- Closes the rear of a servo motor, carries its rear bearing, encoder base and terminal box.
- Datum: joint face to the frame, and axis; angles anticlockwise from horizontal, seen from the rear.
- Frame: bore 86.86 mm, 3 mm deep, O-ring beyond; four M4 on 95 mm, first at 30°. Outside 90 mm square, with corners hollowed to 44.4 mm from the axis for the M6 mounting bolts of the motor's front flange, on 100 mm at 45°; their heads end over 60 mm ahead of the joint face.
- Stator: 83.1 mm across, ends 2.1 mm ahead of the joint face, inside this part's spigot.
- Bearing sleeve: 38.07 mm outside, from 9 to 22 mm. Loads 171 N across, 90 N rearward.
- Winding's board: 78 mm across, bore 46 mm, ends at 8.5 mm; keep 3 mm from its copper. Pads are centred 25.8 to 36.2 mm from the axis; the coils' ends stand out to 9.2 mm.
- Encoder base: face at 25.5 mm, pilot 25.97 mm, 26 × 1.5 O-ring, four M4 on 92 mm at 40°.
- Terminal box: sole 48.5 mm above the axis. M3 at (depth, right) 3.3, −41.7; 22.2, −41.7; 3.3, 9.3; 22.2, 16. Four leads pass up, one of them from an M4 earth lug here. A gasket 1 mm thick seals the box, and its plug fills the lead window.
- IP67. 20,000 a year.

Four neighbours meet here on different faces, so the piece is cast: A380, die-cast, with a slide from above for the lead window.

- **Centring:** the spigot is turned to 86.84 mm and the sleeve's seat to 38 H7, within 0.02 mm of each other.
- **Bearing hub:** 44.5 mm across at its root and 43.1 mm at its front end, which leaves 4.2 mm to the centres of the board's nearest pads, so 3 mm to pads up to 2.4 mm across. The floor behind the sleeve is 3.5 mm thick, or 2.3 mm at the O-ring's rebate, and takes the spring load; four ribs stiffen it.
- **Room:** about 82 mm across, which keeps the wall off the board's copper and still leaves about 3 mm of metal at the hollow corners.
- **Platform:** milled flat, with a gasket seat 0.8 mm deep round the window.
- **Earth:** a boss inside takes the lug's own M4 screw.

Heavy corners are cored from both ends. The M4 heads lie in pockets 6 mm deep, clear of the encoder base.

The part in CadQuery (millimetres):

```python
"""Rear bracket. Z runs rearward from the joint face, on the axis; Y is up, and X is to the right seen from the rear.

Names in _X, and the first figures of BOX_SCREWS and BOX_GASKET, count from the motor's front flange face, 82 mm ahead of the joint face.
"""

import cadquery as cq
from math import atan2, cos, degrees, hypot, radians, sin, sqrt, tan

FLANGE = 90
HALF = FLANGE / 2
STOCK = 0.5  # on cast and sawn faces that are machined
DRAFT, CORE_DRAFT = 1, 3
FRAME_PLAY = 0.02
LEAD_IN = 0.4
PITCH = {2.5: 0.45, 3: 0.5, 4: 0.7, 5: 0.8}
CLEAR = {2.5: 2.9, 3: 3.4, 4: 4.5, 6: 6.6}
GLAND_W = 1.9
GLAND_H = 1.2
REAR_BEARING, REAR_BEARING_X = (15, 35, 11, 21.4), 91  # 6202
WAVE_GAP = 2
TIE_PCD = 95
REAR_TIE_ANGLE = 30
TIE_POCKET_W, TIE_POCKET_H = 9, 6
RIB_CORE, RIB_CORE_D = (40.8, 22.8), 5  # cored holes beside the hollow corners, where no screw goes
RIB_W = 2.5
REAR_X = 82
FRAME_BORE = 83
REAR_SPIGOT_D, REAR_SPIGOT_H = FRAME_BORE + 2 * GLAND_W, 3  # enters a counterbore round the stator's end
FRAME_SWELL = 0.06  # the stator's shrink fit widens that counterbore by so much, and the spigot is turned to suit
FLAT_W, CORNER_FLAT = 56, 44.4  # the hollow corners leave 5.6 round each mounting bolt, for ISO 4762 M6 on an ISO 7092 washer
BASE_X = 107.5
REAR_L = BASE_X - REAR_X
REAR_PARTING, REAR_CHAMFER = 15, 16.5
REAR_HUB_D, REAR_HOLE, REAR_RIB_Z, BASE_SCREW_BOSS = 44.5, 26, 17, 8.8
REAR_ROOM_D = 82  # its wall and the hub keep 3 mm from the connection board's copper
SLEEVE_D = 38
RELIEF_R, RELIEF_Z = FRAME_BORE / 2 + 0.3, 0.5  # in the spigot, 2.6 clear of the stator's end
REAR_HUB_Z = REAR_BEARING_X - REAR_X
REAR_FLOOR_Z = REAR_HUB_Z + REAR_BEARING[2] + WAVE_GAP
DECK_H, DECK_FAR, DECK_EAR = 48.5, 13.5, 19.5  # the platform under the terminal box
WINDOW_Y = -18.5  # near edge of the lead window
CORNER_POCKET = [(-42.5, 11.5), (-32.6, 29.8), (-33.2, 32.5), (-33.2, 38), (-30.5, 40.5), (-30.5, 45), (-38, 45), (-38, 39.5), (-42.5, 39.5)]
EARTH_R = 30.5
EARTH_ANGLE = 45
EARTH_Z = 15.8
EARTH_BOSS = 9
EARTH_DEPTH = 8.3
TAP_DEPTH = {2.5: 5.8, 3: 8.5, 4: 9.2}  # drilled depth of short blind threads
BOX_SCREWS = [(85.3, -41.7), (104.2, -41.7), (85.3, 9.3), (104.2, 16)]  # in plan
BOX_GASKET = [(83.5, -35.2), (90.3, -42), (99.2, -42), (106, -35.2), (106, 6), (100.3, 14), (83.5, 2.3)]
BOX_GASKET_W = 3.1
BOX_GASKET_R = 5
BOX_GASKET_SEAT = 0.8
OCTAGON_PCD = 92
BASE_SCREW_ANGLE = 40


def polar(r, angle):
    return r * cos(radians(angle)), r * sin(radians(angle))


def section(points):
    """Half section of a round piece, from (radius, z) corners."""
    return cq.Workplane("XZ").polyline(points).close()


def tapped_hole(d, depth):
    """A blind thread below z = 0, with the point of its drill."""
    core = (d - PITCH[d]) / 2
    return section([(0, 0), (d / 2, 0), (d / 2, 1.5 * PITCH[d] - depth), (core, 1.5 * PITCH[d] - depth), (core, -depth),
                    (0, -depth - core * tan(radians(20)))]).revolve(360, (0, 0, 0), (0, 1, 0))


def barrel_outline():
    """The barrel with its four flats; the hollow corners clear the mounting bolts."""
    a = FLAT_W / 2
    b = sqrt(2) * CORNER_FLAT - a
    corner = [(HALF, a), (b, a), (a, b), (a, HALF)]
    points = corner + [(-y, x) for x, y in corner] + [(-x, -y) for x, y in corner] + [(y, -x) for x, y in corner]
    return (
        cq.Sketch()
        .polygon([*points, points[0]])
        .vertices("<X or >X or <Y or >Y")
        .fillet(1)
        .reset()
        .vertices(cq.selectors.BoxSelector((5 - HALF, 5 - HALF, -1), (HALF - 5, HALF - 5, 1)))
        .fillet(3)
        .reset()
    )


def rear_outline():
    """The chamfered square, with the platform over one corner."""
    c = HALF - REAR_CHAMFER
    top = DECK_H + 0.7
    points = [(HALF, -c), (HALF, c), (c, HALF), (DECK_EAR, HALF), (DECK_EAR, top), (-HALF, top), (-HALF, -c), (-c, -HALF), (c, -HALF)]
    platform = cq.selectors.BoxSelector((-HALF - 1, HALF - 1, -1), (DECK_EAR + 1, top + 1, 1))
    return cq.Sketch().polygon([*points, points[0]]).vertices(-platform).fillet(2).reset()


def spigot(bore, length, x, way):
    """Corners of a bracket's turned spigot on the face at x, from its end to the face."""
    r = (bore - FRAME_PLAY) / 2
    return [(r - LEAD_IN, x + way * length), (r, x + way * (length - LEAD_IN)), (r, x)]


REAR_SPIGOT = spigot(REAR_SPIGOT_D + FRAME_SWELL, REAR_SPIGOT_H, 0, -1)
DECK = cq.Plane(origin=(0, DECK_H, -REAR_X), xDir=(0, 0, 1), normal=(0, 1, 0))  # the motor's plan, on the rear bracket's platform


def open_corners(x, y):
    """The same point in three corners; the platform fills the fourth."""
    return [(x, y), (-x, -y), (y, -x)]


def window_outline():
    inset = BOX_GASKET_W + 0.3
    near = WINDOW_Y - inset
    points = [(BOX_GASKET[0][0], near), (BOX_GASKET[3][0], near), *BOX_GASKET[4:]]
    outline = cq.Wire.makePolygon(points, close=True).offset2D(-inset, "intersection")[0]
    return (
        cq.Sketch()
        .face(outline)
        .vertices("not <Y")
        .fillet(BOX_GASKET_R - inset)
        .reset()
        .vertices("<Y")
        .fillet(3)
        .reset()
    )


def lead_window():
    """What the slide cores out of the rear bracket from above: the window inside the gasket, and leads for the two far screws."""
    window = cq.Workplane(DECK).workplane(offset=1).placeSketch(window_outline()).extrude(-16, taper=CORE_DRAFT)
    leads = cq.Workplane(DECK).workplane(offset=1).pushPoints(BOX_SCREWS[2:]).circle(1.35).extrude(-6, taper=CORE_DRAFT + 1)
    return window.union(leads)


def rear_room():
    """The hollow of the rear bracket, before hub and ribs."""
    return (
        cq.Workplane(origin=(0, 0, -REAR_SPIGOT_H - 1))
        .circle(REAR_ROOM_D / 2 + 0.3)
        .extrude(REAR_FLOOR_Z + REAR_SPIGOT_H + 1, taper=2)
        .faces(">Z")
        .edges()
        .fillet(1.5)
    )


def make_rear_bracket(as_cast=False):
    seat_r, rim_r = SLEEVE_D / 2, 70
    # The front follows the frame; the rear fills the corners for the encoder base's screws
    bracket = cq.Workplane(origin=(0, 0, REAR_PARTING)).placeSketch(barrel_outline()).extrude(-REAR_PARTING - STOCK, taper=0.6)
    bracket = bracket.union(
        cq.Workplane(origin=(-HALF, 0, REAR_PARTING))
        .rect(HALF + DECK_FAR, DECK_H + 0.7, centered=False)
        .extrude(-REAR_PARTING - STOCK, taper=0.6)
    )
    bracket = bracket.union(
        cq.Workplane(origin=(0, 0, REAR_PARTING)).placeSketch(rear_outline()).extrude(REAR_L + STOCK - REAR_PARTING, taper=DRAFT)
    )
    bracket = bracket.union(cq.Workplane().circle(REAR_SPIGOT_D / 2 + STOCK).extrude(-REAR_SPIGOT_H - STOCK, taper=2))
    bracket = bracket.cut(rear_room())

    # Bearing hub, ribs and earth boss
    bracket = bracket.union(
        cq.Workplane(origin=(0, 0, REAR_FLOOR_Z))
        .circle(REAR_HUB_D / 2)
        .extrude(REAR_HUB_Z - STOCK - REAR_FLOOR_Z, taper=CORE_DRAFT)
    )
    r = REAR_HUB_D / 2 + 1
    hub_root = cq.selectors.BoxSelector((-r, -r, REAR_FLOOR_Z - 0.1), (r, r, REAR_FLOOR_Z + 0.1), boundingbox=True)
    bracket = bracket.edges(hub_root).fillet(1.5)
    bracket = bracket.union(
        cq.Workplane(origin=(0, 0, REAR_FLOOR_Z + 1))
        .polarArray((REAR_HUB_D + REAR_ROOM_D) / 4, EARTH_ANGLE, 360, 4)
        .rect((REAR_ROOM_D - REAR_HUB_D) / 2 + 3, RIB_W + 0.5)
        .extrude(REAR_RIB_Z - REAR_FLOOR_Z - 1, taper=CORE_DRAFT)
    )
    bracket = bracket.union(
        cq.Workplane(origin=(0, 0, REAR_FLOOR_Z))
        .pushPoints([polar(EARTH_R, EARTH_ANGLE)])
        .circle(EARTH_BOSS / 2)
        .extrude(EARTH_Z - REAR_FLOOR_Z, taper=CORE_DRAFT)
    )
    bracket = bracket.cut(
        section([(0, REAR_HUB_Z - 1), (seat_r - 0.25, REAR_HUB_Z - 1), (seat_r - 0.8, REAR_FLOOR_Z - STOCK), (REAR_HOLE / 2 - 0.4, REAR_FLOOR_Z - STOCK),
                 (REAR_HOLE / 2 - 0.8, REAR_L + 1), (0, REAR_L + 1)]).revolve(360, (0, 0, 0), (0, 1, 0))
    )
    bracket = bracket.cut(lead_window())

    # Pockets of the frame screws: open to the sides, but round under the platform
    x, y = polar(TIE_PCD / 2, REAR_TIE_ANGLE)
    bracket = bracket.cut(
        cq.Workplane(origin=(0, 0, REAR_L + 1))
        .pushPoints(open_corners(x + TIE_POCKET_W / 2, y + TIE_POCKET_W / 2))
        .rect(TIE_POCKET_W, TIE_POCKET_W)
        .offset2D(TIE_POCKET_W / 2)
        .extrude(-TIE_POCKET_H - 1, taper=CORE_DRAFT + 1)
    )
    bracket = bracket.cut(
        cq.Workplane(origin=(0, 0, REAR_L + 1))
        .pushPoints([(-y, x)])
        .circle(TIE_POCKET_W / 2)
        .extrude(-TIE_POCKET_H - 1, taper=CORE_DRAFT + 1)
    )
    # Beside them, a boss stays round each of the encoder base's screws
    bracket = bracket.union(
        cq.Workplane(origin=(0, 0, REAR_L - TIE_POCKET_H))
        .pushPoints(open_corners(*polar(OCTAGON_PCD / 2, BASE_SCREW_ANGLE)))
        .circle(BASE_SCREW_BOSS / 2)
        .extrude(TIE_POCKET_H + STOCK, taper=CORE_DRAFT)
    )

    # Heavy places are cored: from the front beside the hollow corners, from the rear in the filled corners
    bracket = bracket.cut(
        cq.Workplane(origin=(0, 0, -STOCK))
        .pushPoints(open_corners(*RIB_CORE[::-1]))
        .circle(RIB_CORE_D / 2)
        .extrude(4 * RIB_CORE_D, taper=2)
    )
    bracket = bracket.cut(
        cq.Workplane(origin=(0, 0, -STOCK))
        .pushPoints(open_corners(x, y))
        .circle((CLEAR[4] - STOCK) / 2)
        .pushPoints([(-y - 0.9, x - 1.1)])
        .slot2D(2 * hypot(0.9, 1.1) + RIB_CORE_D, RIB_CORE_D, degrees(atan2(1.1, 0.9)))
        .extrude(REAR_PARTING + 1, taper=1.5)
    )
    pocket = cq.Sketch().polygon([*CORNER_POCKET, CORNER_POCKET[0]]).vertices().fillet(2).reset()
    bracket = bracket.cut(cq.Workplane(origin=(0, 0, REAR_L + STOCK)).placeSketch(pocket).extrude(-REAR_FLOOR_Z, taper=1.5))
    bracket = bracket.cut(
        cq.Workplane(origin=(0, 0, REAR_L + STOCK))
        .pushPoints(open_corners(*polar(HALF, BASE_SCREW_ANGLE + 10)))
        .circle(RIB_CORE_D / 2)
        .polarArray(OCTAGON_PCD / 2, BASE_SCREW_ANGLE, 360, 4)  # leads for the tap drill
        .circle(1.4)
        .extrude(-TIE_POCKET_H, taper=CORE_DRAFT + 1)
    )
    if as_cast:
        return bracket

    # Turned: both faces, spigot, sleeve's seat H7, pilot hole and O-ring rebate for the encoder base
    bracket = bracket.intersect(
        section([(rim_r, 0), (rim_r, REAR_L), (REAR_HOLE / 2 + GLAND_W, REAR_L), (REAR_HOLE / 2 + GLAND_W, REAR_L - GLAND_H), (REAR_HOLE / 2, REAR_L - GLAND_H),
                 (REAR_HOLE / 2, REAR_FLOOR_Z), (seat_r, REAR_FLOOR_Z), (seat_r, REAR_HUB_Z + 1), (seat_r + LEAD_IN, REAR_HUB_Z), (REAR_HUB_D / 2 + 1, REAR_HUB_Z),
                 (REAR_HUB_D / 2 + 1, RELIEF_Z), (RELIEF_R, RELIEF_Z), (RELIEF_R, -REAR_SPIGOT_H), *REAR_SPIGOT]).revolve(360, (0, 0, 0), (0, 1, 0))
    )

    # Platform with the seat of the gasket
    bracket = bracket.cut(cq.Workplane(DECK).rect(3 * BASE_X, 2 * FLANGE).extrude(5))
    bracket = bracket.cut(
        cq.Workplane(DECK)
        .polyline(BOX_GASKET)
        .close()
        .offset2D(0.3, "intersection")
        .extrude(-BOX_GASKET_SEAT)
        .edges("|Y")
        .fillet(BOX_GASKET_R + 0.3)
    )
    box_thread = tapped_hole(3, TAP_DEPTH[3] - 1.5).val()
    bracket = bracket.cut(cq.Workplane(DECK).pushPoints(BOX_SCREWS).eachpoint(lambda loc: box_thread.moved(loc), True))
    bracket = bracket.cut(
        cq.Workplane().polarArray(TIE_PCD / 2, REAR_TIE_ANGLE, 360, 4).circle(CLEAR[4] / 2).extrude(2 * REAR_L, both=True)
    )
    base_thread = tapped_hole(4, TAP_DEPTH[4]).val()
    bracket = bracket.cut(
        cq.Workplane(origin=(0, 0, REAR_L))
        .polarArray(OCTAGON_PCD / 2, BASE_SCREW_ANGLE, 360, 4)
        .eachpoint(lambda loc: base_thread.moved(loc), True)
    )
    earth_thread = tapped_hole(4, EARTH_DEPTH).rotate((0, 0, 0), (1, 0, 0), 180)
    return bracket.cut(earth_thread.translate((*polar(EARTH_R, EARTH_ANGLE), EARTH_Z)))


result = make_rear_bracket()
```
